Stop button and key switch sit on the side of an outdoor charger behind a louvred cover that lets rain in and lifts off over them, and a housing must keep their backs dry. From the cabinet's wall and the housing's middle, the devices seat 50 mm out, 25 mm above and below, each with a 22 mm thread, a body 28 mm deep, a 3 mm lug reaching 12.7 mm up and a nut tightened from behind with a socket 38 mm across; the foot meets a gasket squeezed to 1.25 mm and four M4 nuts 32 x 112 mm apart, round a central grommet for the leads. The wall ends 26 mm behind the middle and 65 mm below it, a filter starts 88 mm above, the cover's inside is 51.8 mm out, and its louvres beside the housing, from 42.8 mm out, end 23 mm in front; 3,000 a year.

A cup on a flange keeps water off the switches and brings them out to 50 mm, 1.8 mm behind the cover, so the cover comes off while they stay wired. I mould it in flame-retardant polycarbonate: one piece without seams, tough in frost. Every hole lies along the pull, so the tool needs no slides.

The cup is 46 x 96 mm at its foot, narrows by 1° of draft a side and stays clear of the louvres. Inside it still measures 39 x 89 mm at the far end, so the 38 mm socket passes over either nut with 0.5 mm a side. The inner draft is 0.6°, and the side walls go from 3 mm to 2.7 mm.

The flange is 50 x 124 x 3 mm. It stays on the wall and puts the screws beyond the cup's ends, where a driver reaches them. The 22.4 mm holes have notches 3.3 mm wide for the lugs, so the devices cannot turn when pressed or keyed.

CAD program (build123d, mm):

```python
"""Switch housing. Keeps the backs of stop button and key switch dry behind the louvres, and takes a socket of 38 over their nuts; z = 0 lies on its gasket."""

from build123d import *

CLEAR = {3: 3.4, 4: 4.5, 5: 5.5, 6: 6.6, 8: 9}
DEVICE_HOLE, DEVICE_NOTCH = 22.4, (3.3, 13)  # IEC 60947-5-1, 22 mm devices; the notch for their lug is so wide, and reaches so far from the middle
FLAT_GASKET_GAP = 1.25
HOUSING_FACE = 50
HOUSING_CUP = (46, 96, 6)
HOUSING_FLANGE = (50, 124, 4)
HOUSING_SCREWS, HOUSING_WALL = [(x, y) for x in (-16, 16) for y in (-56, 56)], 3
STOP_BUTTON = (0, 25)
KEY_SWITCH = (0, -25)
DRAFT = 1
RIB_DRAFT = 0.6
ROOT_R = 0.7


def block(x0, x1, y0, y1, z0, z1, mode=Mode.ADD):
    with Locations(((x0 + x1) / 2, (y0 + y1) / 2, (z0 + z1) / 2)):
        Box(abs(x1 - x0), abs(y1 - y0), abs(z1 - z0), mode=mode)


def pegs(d, start, end, places=((0, 0),), plane=Plane.XY, mode=Mode.ADD):
    """Cylinders square to a plane, from one height over it to another."""
    with Locations(*[plane.location * Pos(x, y, (start + end) / 2) for x, y in places]):
        Cylinder(d / 2, abs(end - start), mode=mode)


def holes(d, start, end, places=((0, 0),), plane=Plane.XY):
    pegs(d, start, end, places, plane, Mode.SUBTRACT)


def level(piece, z):
    """The flat faces at that height."""
    return piece.faces().filter_by(Plane.XY).filter_by_position(Axis.Z, z - 0.01, z + 0.01)


def roots(piece, z, radius):
    """Blends whatever stands on those faces into them."""
    fillet([edge for face in level(piece, z) for edge in face.inner_wires().edges()], radius)


def housing_room():
    wide, high, radius = HOUSING_CUP
    return wide - 2 * HOUSING_WALL, high - 2 * HOUSING_WALL, radius - HOUSING_WALL


face = HOUSING_FACE - FLAT_GASKET_GAP
with BuildPart() as housing:
    for outline, high in ((HOUSING_FLANGE, HOUSING_WALL), (HOUSING_CUP, face)):
        with BuildSketch():
            RectangleRounded(*outline)
        extrude(amount=high, taper=DRAFT)
    roots(housing, HOUSING_WALL, ROOT_R)
    fillet(level(housing, face).edges(), HOUSING_WALL)
    with BuildSketch():
        RectangleRounded(*housing_room())
    extrude(amount=face - HOUSING_WALL, taper=RIB_DRAFT, mode=Mode.SUBTRACT)
    fillet(level(housing, face - HOUSING_WALL).edges(), ROOT_R)
    holes(DEVICE_HOLE, face - HOUSING_WALL, face, [STOP_BUTTON, KEY_SWITCH])
    for x, y in (STOP_BUTTON, KEY_SWITCH):
        block(x - DEVICE_NOTCH[0] / 2, x + DEVICE_NOTCH[0] / 2, y, y + DEVICE_NOTCH[1], face - HOUSING_WALL, face, Mode.SUBTRACT)
    holes(CLEAR[4], 0, HOUSING_WALL, HOUSING_SCREWS)

result = housing.part
```
